A short mast on an underwater vehicle takes the pull of its tether, and people will grab it. Design the piece that joins it to the deck plate.

- The mast is a tube with an outside thread M16 x 1. It must be removable, and must always return to the same heading: it has a keyway for an M4 dog-point screw, 18 mm above the plate, at 105 degrees from aft, toward starboard.
- A cable leaves the mast's lower end through a bush whose flange, 12 mm across and 1 mm thick, lies on the plate. The tube ends 1.2 mm above the plate.
- The plate has four M4 clearance holes on a 30 mm square.
- A 28 mm locking collar bears down 26 mm above the plate.
- Room at the plate: 55 mm across.
- Loads, from any side: 345 N at 130 mm above the plate, or 200 N at 230 mm. Also 345 N straight up.
- Sea water. A zinc anode under the plate also protects the mast and its collar, which are bare aluminium; the plate is left bare under the foot. 30 a year.

The hand's 200 N at 230 mm is the worse case, at 46 N m. The foot must spread that moment into the plate and grip the mast over some length.

I turn it from 6061-T6 bar. The flange is 54 mm across and 6 mm thick, nearly all the room there is, because width cuts the screw force. In the worst direction, toward a corner of the screw square, the farthest M4 screw sees about 580 N, which a stainless screw carries easily.

A 30 mm boss rises to 26 mm and is threaded M16 x 1 right through. The mast is screwed in until it shuts the bush's flange in, and the collar then jams on the boss's flat top. The boss leaves almost 2 mm beside the screw heads.

One M4 thread at 18 mm takes the dog-point screw. It fixes the heading only; the thread and the collar carry the load. The foot is anodised against sea water, except on its underside and the boss's top. These stay bare, because anodising insulates: the anode reaches the mast through plate, foot and collar.

CAD program (build123d, mm):

```python
"""Mast foot. It stands on the plate at z = 0; x points aft and y to starboard."""

from build123d import *

CLEAR = {2.5: 2.9, 3: 3.4, 4: 4.5, 5: 5.5, 6: 6.6}  # clearance holes, ISO 273
MAST_D = 16
KEYWAY_ANGLE = 105
FOOT_D, FOOT_FLANGE, FOOT_BOSS, FOOT_H = 54, 6, 30, 26
MAST_SCREWS = [(x, y) for x in (-15, 15) for y in (-15, 15)]
FOOT_LOCK = (18, [KEYWAY_ANGLE])
UP = (Align.CENTER, Align.CENTER, Align.MIN)
CENTRE = [(0, 0)]


def boss(d, low, high, spots=CENTRE, mode=Mode.ADD):
    with Locations(*[(x, y, low) for x, y in spots]):
        Cylinder(d / 2, high - low, align=UP, mode=mode)


def hole(d, low, high, spots=CENTRE):
    boss(d, low, high, spots, Mode.SUBTRACT)


def outline(points, radius=0, plane=Plane.XY):
    if sum(a[0] * b[1] - a[1] * b[0] for a, b in zip(points, points[1:] + points[:1])) < 0:
        points = points[::-1]
    with BuildSketch(plane) as sketch:
        Polygon(*points, align=None)
        if radius:
            fillet(sketch.vertices(), radius)
    return sketch.sketch


def profile(points):
    """Half section (radius, z) to revolve."""
    return outline(points, plane=Plane.XZ)


def radial(z, angles):
    """Frames at height z whose own z points outward."""
    return [Rot(0, 0, a) * Pos(0, 0, z) * Rot(0, 90, 0) for a in angles]


FOOT_OUTSIDE = [(FOOT_D / 2, 0), (FOOT_D / 2, FOOT_FLANGE - 1), (FOOT_D / 2 - 1, FOOT_FLANGE), (FOOT_BOSS / 2 + 1, FOOT_FLANGE),
                (FOOT_BOSS / 2, FOOT_FLANGE + 1), (FOOT_BOSS / 2, FOOT_H - 1), (FOOT_BOSS / 2 - 1, FOOT_H)]

with BuildPart() as foot:
    revolve(profile([(MAST_D / 2, 0), *FOOT_OUTSIDE, (MAST_D / 2, FOOT_H)]), Axis.Z)
    hole(CLEAR[4], 0, FOOT_FLANGE, MAST_SCREWS)
    with Locations(*radial(*FOOT_LOCK)):
        hole(4, 0, FOOT_BOSS)

result = foot.part
```
